The top of a sliding axle carriage, hung from rails under a mower's frame. x is from the middle, y from the axle, rearward positive.

- Rail blocks above: M6 on 35 mm squares, centred x ±330, y −97 and 150.
- Side plates below, 20 mm thick, threaded M8: x ±410, y −130, −40, 70, 180. Each pushes up with 1,680 N.
- Shift nut block above: M10, x ±48, y 50.
- Cover below, M5: x ±130 and ±375, y −138 and 193. Pocket below, M5: x ±122, y −96.
- Cable troughs above, M5: x ±130, y −50 and 170; chain ends, M5: x ±288, y 3 and 21.
- M50 cable glands: x ±270, y −56.
- A key must pass upward at x ±58, y −42.5 and 142.5.
- At full forward travel, fixed parts enter from the front within x ±91, to y −78.
- Ten a year.

Everything on the carriage meets in one plane, so one flat plate does the job: 840 × 355 × 12 mm, in 6061. It is laser-cut, then drilled and tapped in a jig, and anodised.

The side plates push up 80 mm outside the rail blocks. That bends the plate by 1,680 × 80 = 134 N m. The weakest section lies at the front notch, in line with the two 12 mm key holes. There 253 mm of width remains, and the stress is 134,000 / (253 × 12² / 6) = 22 MPa.

The notch is 210 mm wide and reaches back to y −72, which clears the fixed parts by 6 mm at full travel. The key holes let the shift screw's supports be tightened from below with the carriage in place. Covers, pocket and troughs use M5 threads in the plate itself, so no loose nuts sit where nobody can reach them.

CAD program (FreeCAD, mm):

```python
"""Carriage table."""

import FreeCAD as App
import Part
from FreeCAD import Vector

BODY_HALF = 420
CARRIAGE_FRONT = -150
CARRIAGE_REAR = 205
TABLE_T = 12
CHEEK_T = 20
CHEEK_IN = BODY_HALF - CHEEK_T
CHEEK_SCREW_Y = (-130, -40, 70, 180)
BELLY_SCREWS = [(x, y) for x in (-375, -130, 130, 375) for y in (CARRIAGE_FRONT + 12, CARRIAGE_REAR - 12)]
TABLE_PORT = (270, -56)
PORT_D = 50
CHAIN_END_HOLES = 18
CHAIN_X = (88, 288)
CHAIN_END_Y = (-44, 12)
TROUGH_SCREWS = ((130, -50), (130, 170))
SPIGOT_NOTCH = (210, 78)
POCKET_SCREW_X, POCKET_SCREW_Y = 122, -96
SHIFT_RANGE = (-340, 185)  # the carriage's travel, forward and rearward
RAIL_X = 330
BLOCK_Y, BLOCK_HOLES = (-97, 150), 35
SCREW_Y = 320
SCREW_L = 690
PEDESTAL_T = 25
PEDESTAL_LIP = 5
PEDESTAL_HOLE_X = 58
KEY_HOLE = 12
NUT_BLOCK_AT = 250
NUT_BLOCK_T = 40
NUT_BLOCK_HOLE_X = 48
CLEAR = {3: 3.4, 4: 4.5, 5: 5.5, 6: 6.6, 8: 9, 10: 11, 12: 13.5}  # ISO 273 medium clearance holes
SIDES = (-1, 1)


def corners_of(size):
    return [(a * size[0] / 2, b * size[1] / 2) for a in SIDES for b in SIDES]


def pair_of(pitch, y=0):
    return [(s * pitch / 2, y) for s in SIDES]


def slab(length, width, low, high, radius, at=(0, 0)):
    """An upright block with rounded corners."""
    box = Part.makeBox(length, width, high - low, Vector(at[0] - length / 2, at[1] - width / 2, low))
    upright = [e for e in box.Edges if e.BoundBox.ZLength > (high - low) / 2]
    return box.makeFillet(radius, upright)


def drill(shape, points, d, depth):
    """Plain holes; a thread that runs right through is such a hole at its major diameter."""
    return shape.cut([Part.makeCylinder(d / 2, depth, Vector(x, y, 0)) for x, y in points])


NUT_BLOCK_Y = SCREW_Y - NUT_BLOCK_AT - NUT_BLOCK_T / 2
CHAIN_SCREWS = [[(s * x, y + e * CHAIN_END_HOLES / 2) for s in SIDES for e in SIDES] for x, y in zip(CHAIN_X, CHAIN_END_Y)]  # the chains' fixed ends, on another part; their moving ends, on this table
BLOCK_SCREWS = [(s * RAIL_X + x, middle + y) for s in SIDES for middle in BLOCK_Y for x, y in corners_of((BLOCK_HOLES, BLOCK_HOLES))]
CHEEK_SCREWS = [(s * (CHEEK_IN + CHEEK_T / 2), y) for s in SIDES for y in CHEEK_SCREW_Y]


def spigot_notch(low, high):
    return slab(SPIGOT_NOTCH[0], 2 * SPIGOT_NOTCH[1], low, high, 6, (0, CARRIAGE_FRONT))


PEDESTAL_Y = [SCREW_Y - PEDESTAL_LIP + PEDESTAL_T / 2, SCREW_Y - SCREW_L - PEDESTAL_T / 2]

table = slab(2 * BODY_HALF, CARRIAGE_REAR - CARRIAGE_FRONT, 0, TABLE_T, 3, (0, (CARRIAGE_FRONT + CARRIAGE_REAR) / 2))
table = drill(table, BLOCK_SCREWS, CLEAR[6], TABLE_T)
table = drill(table, CHEEK_SCREWS, CLEAR[8], TABLE_T)
table = drill(table, pair_of(2 * NUT_BLOCK_HOLE_X, NUT_BLOCK_Y), CLEAR[10], TABLE_T)
table = drill(table, BELLY_SCREWS + [(s * x, y) for s in SIDES for x, y in TROUGH_SCREWS], 5, TABLE_T)
table = drill(table, CHAIN_SCREWS[1], CLEAR[5], TABLE_T)
table = drill(table, pair_of(2 * TABLE_PORT[0], TABLE_PORT[1]), PORT_D + 0.5, TABLE_T)
table = drill(table, pair_of(2 * POCKET_SCREW_X, POCKET_SCREW_Y), 5, TABLE_T)
for y, end in zip(PEDESTAL_Y, SHIFT_RANGE[::-1]):  # a key reaches each pedestal's screws with the nut run up to it
    table = drill(table, pair_of(2 * PEDESTAL_HOLE_X, y - end), KEY_HOLE, TABLE_T)
table = table.cut(spigot_notch(0, TABLE_T))

result = table
Part.show(result)
```
